An undriven crane wheel turns together with its axle, and this axle is to be designed, ten a year. From the wheel's middle, the wheel is 100 mm wide with a 70 mm bore and a 20 x 12 x 80 mm key; two spherical roller bearings, 60 x 110 x 34 mm, begin 56 mm out on either side. A loose spacer fills the gap between wheel and bearing on one side only. Closed housings leave 93 mm each way; one may be open, for an encoder whose M10 magnet bolt must fit that end of the axle. The wheel carries up to 35 kN, in an unheated, dusty hall.

Because the axle turns under a steady load, its bending reverses with every turn. I take 42CrMo4, turned from 80 mm bar. Each bearing carries 17.5 kN, 73 mm from the middle, so the moment is 1.28 kN m and the stress in the 70 mm seat about 38 MPa before the key seat is counted.

The diameters allow assembly from one side. A 77 mm collar, 4 mm wide, stops the wheel; the spacer and the far bearing hold it from the other side. That side's journal starts 0.5 mm inside the wheel's face, so the spacer presses on the wheel and not on the axle's shoulder.

Journals are ground to 60.02 mm for a tight inner ring, and the wheel seat to 69.98 mm so that the wheel slides on. The key seat is 7.5 mm deep. The axle is 180 mm long, which leaves 3 mm to the end of a closed housing, and one end is tapped M10, 18 mm deep.

The part in FreeCAD (millimetres):

```python
"""Gantry idle axle."""

import FreeCAD as App
import Part
from FreeCAD import Vector

WHEEL_W = 100
WHEEL_BORE = 70
ROLLER_BEARING, ROLLER_BEARING_AT = (60, 110, 34), 56  # BS2-2212-2RS
WHEEL_KEY = (20, 12, 80, 7.5)  # DIN 6885: width, height, length, depth in the shaft
KEY_GRIP = 0.02


def stepped(start, *steps, edge=1.0):
    """A turned contour (diameter, z) from steps (diameter, up to z), with lead-in chamfers."""
    points = []
    for k, (d, end) in enumerate(steps):
        rises = [(d - steps[n][0]) / 4 if 0 <= n < len(steps) else edge for n in (k - 1, k + 1)]
        first, last = (min(max(rise, 0), edge) for rise in rises)
        points += [(d - 2 * first, start), (d, start + first)] if first else [(d, start)]
        points += [(d, end - last), (d - 2 * last, end)] if last else [(d, end)]
        start = end
    return points


def half_section(outer):
    points = [Vector(d / 2, 0, z) for d, z in outer]
    points += [Vector(0, 0, outer[-1][1]), Vector(0, 0, outer[0][1])]
    return Part.Face(Part.makePolygon(points + points[:1]))


def key_shape(key, shaft, middle):
    """A round-ended key's outline on the floor of its seat, on the +x side of a shaft."""
    width, _, length, depth = key
    x, r = shaft / 2 - depth, width / 2
    low, high = middle - length / 2, middle + length / 2
    a, b = Vector(x, -r, low + r), Vector(x, r, low + r)
    c, d = Vector(x, r, high - r), Vector(x, -r, high - r)
    return Part.Face(Part.Wire([
        Part.Arc(a, Vector(x, 0, low), b).toShape(),
        Part.LineSegment(b, c).toShape(),
        Part.Arc(c, Vector(x, 0, high), d).toShape(),
        Part.LineSegment(d, a).toShape(),
    ]))


def axle_contour(bore, width, bearing, at):
    """The keyed wheel is pushed up to a collar, and a spacer and the far bearing keep it there; the journals are m5."""
    journal, end = bearing[0] + (0.02 if bearing[0] > 50 else 0.01), at + bearing[2]
    return stepped(-end, (journal, 0.5 - width / 2), (bore - 0.02, width / 2), (bore + 7, at - 2), (bore, at), (journal, end))


contour = axle_contour(WHEEL_BORE, WHEEL_W, ROLLER_BEARING, ROLLER_BEARING_AT)
tap = (10, 18)

end = contour[-1][1]
part = half_section(contour).revolve(Vector(0, 0, 0), Vector(0, 0, 1), 360)
key = key_shape((WHEEL_KEY[0] - KEY_GRIP, *WHEEL_KEY[1:]), WHEEL_BORE, 0)
part = part.cut(key.extrude(Vector(WHEEL_KEY[1], 0, 0)))
part = part.cut(Part.makeCylinder(tap[0] / 2, tap[1], Vector(0, 0, end - tap[1])))

result = part
Part.show(result)
```
